A drone's slide-out battery pack needs the upper half of its case. Datum: x from the centre line, y toward the grip, z up; mm.

- Tray: meets at z 20.5; outline x ±16.3 from y -11 to 58.0, shoulders on a 38 mm arc to x ±10.5 at y 60.2, then a grip x ±10.5 to y 71.5. Sockets 3.5 wide, 0.6 deep at (±12.8, -7.5) and (±12.8, 52) take 1.7 x 5 screws from below, heads at z 18.8.
- Tray's latch: root y 46.2, tip y 69, top z 15.7; may bend up 6.5° at most.
- Cell 30 x 48 x 9 from y -2, top z 24.3; jack x ±5, z 18 to 23; protection board 22 wide, y -4.5 to -3.5, with transistors at x ±3 that reach back to y -2.5; wires at x ±7.5.
- Bay: roof z 26.9; rails beyond x ±14.5 reach down to z 25.7 and must bar an inverted pack.
- 5 N by hand on jack and grip.
- 100,000 a year.

The rails set the lid's outer shape. Its upper edges are rebated beyond x ±14.3 and above z 25.5, which clears the rails by 0.2 mm; a square edge would stop at them, and that is what bars an inverted pack.

It is an ABS moulding with 1.0 mm walls. Four 3.4 mm pins reach 0.6 mm below the joint into the tray's sockets, so they both locate the lid and take the screws. Their holes run 0.7 mm past the screw tips.

A 1 mm bulkhead behind the protection board carries the contacts' push to the side walls and keeps it off the cell; it stops at x ±3.4 on either side of the board's transistors, and is notched for the wires. Two short ribs in front of the board take the pull.

Over the latch, a rib comes down to z 18.3, where the tongue's tip arrives after 22.8 x tan 6.5° = 2.6 mm. Three ribs, 0.6 mm high, give the finger a hold on the grip.

CAD program (build123d, mm):

```python
"""Battery lid."""

import math
from functools import cache
from build123d import *

WALL, THIN = 1.1, 1.0  # the drone's body shells; the battery case
DRAFT, LONG_DRAFT = 1.0, 0.6
GAP, LEAD = 0.1, 0.3  # running play a side, lead-in
SCREW_L = 5
PILOT_D = 1.35
BOSS_D = 3.4
TAIL_Y = 62
TAIL_R = 38
BELLY_Z = 13
SEAM_Z = 28
BAY_X = 16.5
BAY_Y = -11
KEY_X, KEY_Z = 14.5, 25.7  # rails in the bay's upper corners let the pack in one way up only
HEADER_W = 10
CONTACT_Z = 20.5
POLE_X = 7.5
JACK_L = 6.5
JACK_H = 5
PROTECTOR_T = 1
BULKHEAD_X = 3.4
PACK_X, PACK_Z0, PACK_Z1 = BAY_X - 0.2, BELLY_Z + WALL + GAP, SEAM_Z - WALL - 0.2
PACK_SCREWS, PACK_SPIGOT = [(x, y) for x in (-12.8, 12.8) for y in (-7.5, 52)], 0.6
GRIP_X = 10.5
GRIP_Y = 71.5
GRIP_RIB_YS = (63.5, 66, 68.5)
GRIP_RIB_H = 0.6
LATCH_W, LATCH_T, LATCH_ROOT, LATCH_TIP, LATCH_TRAVEL = 14, 1.5, 46.2, 69, 6.5
PACK_SEAT_Z = CONTACT_Z - PACK_SPIGOT - WALL
PROTECTOR_Y = BAY_Y + JACK_L + PROTECTOR_T
SUB = Mode.SUBTRACT


def lean(height, draft=DRAFT):
    return abs(height) * math.tan(math.radians(draft))


def outline(points, plane=Plane.XY):
    """A closed wire: (x, y) ends a line, and (x, y, x, y) is an arc through the first point to the second."""
    edges, last = [], plane.from_local_coords(points[-1][-2:])
    for point in points:
        end = plane.from_local_coords(point[-2:])
        edges.append(Edge.make_three_point_arc(last, plane.from_local_coords(point[:2]), end) if len(point) == 4 else Edge.make_line(last, end))
        last = end
    return Wire(edges)


def level(z):
    return Plane.XY.offset(z)


def ruled(*wires):
    return Solid.make_loft(wires, ruled=True)


def turned(points):
    """A profile of (r, z), revolved about Z."""
    return Solid.revolve(Face(outline(points, Plane.XZ)), 360, Axis.Z)


def prism(points, z0, z1):
    return Solid.extrude(Face(outline(points, level(z0))), (0, 0, z1 - z0))


def oblong(x0, x1, y0, y1, grow=0):
    x0, x1, y0, y1 = min(x0, x1) - grow, max(x0, x1) + grow, min(y0, y1) - grow, max(y0, y1) + grow
    return [(x0, y0), (x1, y0), (x1, y1), (x0, y1)]


def block(x0, x1, y0, y1, z0, z1):
    return prism(oblong(x0, x1, y0, y1), z0, z1)


def rib(x0, x1, y0, y1, tip, root, draft=DRAFT):
    """A rib or pocket that has its size at the height tip, and widens toward root."""
    return ruled(outline(oblong(x0, x1, y0, y1), level(tip)), outline(oblong(x0, x1, y0, y1, lean(root - tip, draft)), level(root)))


def peg(x, y, d, tip, root, draft=DRAFT):
    """A boss or cored hole that is d across at the height tip, and widens toward root."""
    plane, height = Plane((x, y, tip), x_dir=(1, 0, 0), z_dir=(0, 0, root - tip)), abs(root - tip)
    return Solid.make_cone(d / 2, d / 2 + lean(height, draft), height, plane) if draft else Solid.make_cylinder(d / 2, height, plane)


def bore(x, y, d, floor, mouth, lead=LEAD, draft=0):
    """A hole with a lead-in at its mouth."""
    way, r = math.copysign(1, mouth - floor), d / 2 + lean(mouth - floor, draft)
    return Pos(x, y) * turned([(0, floor), (d / 2, floor), (r, mouth - way * lead), (r + lead, mouth), (0, mouth)])


def pin(x, y, d, tip, root, lead=LEAD, draft=0):
    """A pin with a lead-in at its tip."""
    way = math.copysign(1, root - tip)
    return Pos(x, y) * turned([(0, tip), (d / 2 - lead, tip), (d / 2, tip + way * lead), (d / 2 + lean(root - tip, draft), root), (0, root)])


def pilot(x, y, floor, mouth, d=PILOT_D):
    """A cored hole for a tapping screw."""
    return bore(x, y, d - lean(mouth - floor, LONG_DRAFT) * 1.5, floor, mouth, 0.15, LONG_DRAFT)


def both(*shapes):
    return [s for shape in shapes for s in (shape, shape.mirror(Plane.YZ))]


def tail_y(x):
    return TAIL_Y - TAIL_R + math.sqrt(TAIL_R ** 2 - x ** 2)


def pack(z, inset=0):
    """The battery case with its grip, between its parting and the face at z, or the room in it. The upper edges are rebated for the bay's rails."""
    way = math.copysign(1, z - CONTACT_Z)
    def section(height, i):
        x, grip = PACK_X - i, GRIP_X - i
        side, middle, neck = [(u, tail_y(u) - 0.3 - i) for u in (x, (x + grip) / 2, grip)]
        return outline([(-x, BAY_Y + i), (x, BAY_Y + i), side, (*middle, *neck), (grip, GRIP_Y - i), (-grip, GRIP_Y - i), (-grip, neck[1]), (-middle[0], middle[1], -x, side[1])], level(height))
    case = ruled(section(CONTACT_Z - way * inset, inset), section(z - way * (inset * 1.1 + 0.4 * (not inset)), inset + 0.12), *[section(z, 0.5)] * (not inset))
    return case - both(rib(KEY_X - 0.2 - inset, 2 * PACK_X, BAY_Y - 1, TAIL_Y, KEY_Z - 0.2 - inset, SEAM_Z)) if way > 0 else case


def pack_ribs(z):
    """A bulkhead behind the protection board takes the contacts' push to the side walls, and two ribs in front of it take their pull."""
    bulkhead = rib(BULKHEAD_X, PACK_X, PROTECTOR_Y + GAP, PROTECTOR_Y + GAP + THIN, CONTACT_Z, z, LONG_DRAFT) - block(POLE_X - 0.8, POLE_X + 0.8, BAY_Y, 0, CONTACT_Z - 0.8, CONTACT_Z + 0.8)
    front = rib(HEADER_W / 2 + LEAD, HEADER_W / 2 + LEAD + THIN, BAY_Y, PROTECTOR_Y - PROTECTOR_T - GAP, CONTACT_Z, z, LONG_DRAFT)
    return both(*[shape & pack(z, THIN / 2) for shape in (bulkhead, front)])


def grip_ribs(tip, root, width):
    return [rib(-width / 2, width / 2, y - THIN / 2, y + THIN / 2 - GAP, tip, root) for y in GRIP_RIB_YS]


def jack_window():
    return block(-HEADER_W / 2 - 0.05, HEADER_W / 2 + 0.05, BAY_Y - 1, BAY_Y + 2, CONTACT_Z - JACK_H / 2, CONTACT_Z + JACK_H / 2)


@cache
def make_battery_lid():
    spigot = CONTACT_Z - PACK_SPIGOT
    with BuildPart() as part:
        add(pack(PACK_Z1))
        add([pack(PACK_Z1, THIN), jack_window()], mode=SUB)
        add([*pack_ribs(PACK_Z1), *grip_ribs(PACK_Z1 + GRIP_RIB_H, PACK_Z1, LATCH_W + 2)])
        add([pin(x, y, BOSS_D, spigot, KEY_Z - 0.3, 0.15, LONG_DRAFT) for x, y in PACK_SCREWS])
        add([peg(x, y, BOSS_D, KEY_Z - THIN, PACK_Z1, 0) & pack(PACK_Z1, THIN / 2) for x, y in PACK_SCREWS])
        add([pilot(x, y, PACK_SEAT_Z + SCREW_L + 0.7, spigot) for x, y in PACK_SCREWS], mode=SUB)
        # a rib stops the latch before a finger can overbend it
        stop = PACK_Z0 + LATCH_T + (LATCH_TIP - LATCH_ROOT) * math.tan(math.radians(LATCH_TRAVEL))
        add(rib(-THIN / 2, THIN / 2, LATCH_TIP - 5, LATCH_TIP, stop, PACK_Z1 - THIN / 2, LONG_DRAFT))
    return part.part


result = make_battery_lid()
```
